We need the beam that runs fore and aft inside each track of a small crawler and guides the idler's fork. Measure from its front mouth, on its centreline.

The fork's shank is a 30 × 50 mm bar, upright, with 3 mm chamfers. It slides in from the front, 266 to 334 mm deep. The idler's axle, up to 260 mm ahead of the mouth, must stay within 1.5 mm of the track's plane, and a kerb pushes it up with 5 kN. Two crossbeams, 40 wide and 60 high, join the inboard side at 26 and 398 mm, level with the centreline. A 15 mm lug joins the outboard side at 7 to 22 mm, and an axle block the underside at 209 mm. All are fixed for good. A cap closes the rear.

Wheel hubs turn 24 mm either side of the centreline. Expect mud and water. 600 a year.

The shank is 30 × 50, and a 60 × 40 × 5 precision tube has just that inside, so the beam can be its own guide. It is sawn from S355 tube, which welds readily. At 40 wide it leaves 4 mm to each wheel hub.

Tube as bought won't guide well: it has a seam, and the welds pull it. So the bore is broached after the frame is welded, to 30.6 × 50.6 mm with 1.5 mm corners. The walls keep 4.7 mm. With 0.6 mm of play over 266 mm of engagement, the axle can wander 0.6 × (260 + 133) / 266 = 0.9 mm, inside the limit.

The length is 420 mm, which backs the whole width of the rear crossbeam, whose far edge is at 418. The shank never goes deeper than 334, so a 6 mm drain underneath, 15 mm from the closed end, stays open.

CAD program (OpenSCAD, mm):

```openscad
// Side beam.

$fn = 96;

// precision tube, EN 10305-5
TUBE_W = 40;
TUBE_H = 60;
TUBE_WALL = 5;
TUBE_R = 6;
BEAM_FROM = -167;
BEAM_TO = 253;
VENT_D = 6;
BEAM_L = BEAM_TO - BEAM_FROM;
BEAM_VENT_X = BEAM_L - 15;
SHANK_W = 30;
SHANK_H = 50;
// in the beam's sized bore, greased: the idler's axle stays within 0.9 of its plane
SLIDE_PLAY = 0.6;
SLIDE_R = 1.5;

module rounded_rectangle(w, h, r) {
    offset(r = r)
        square([w - 2 * r, h - 2 * r], center = true);
}

// Rectangular hollow section along x from 0.
module beam(length, vent_x) {
    difference() {
        rotate([90, 0, 90])
            linear_extrude(height = length)
                difference() {
                    rounded_rectangle(TUBE_W, TUBE_H, TUBE_R);
                    rounded_rectangle(SHANK_W + SLIDE_PLAY, SHANK_H + SLIDE_PLAY, SLIDE_R);
                }
        translate([vent_x, 0, -TUBE_H / 2])
            cylinder(d = VENT_D, h = 3 * TUBE_WALL, center = true); // vent and drain
    }
}

beam(BEAM_L, BEAM_VENT_X);
```
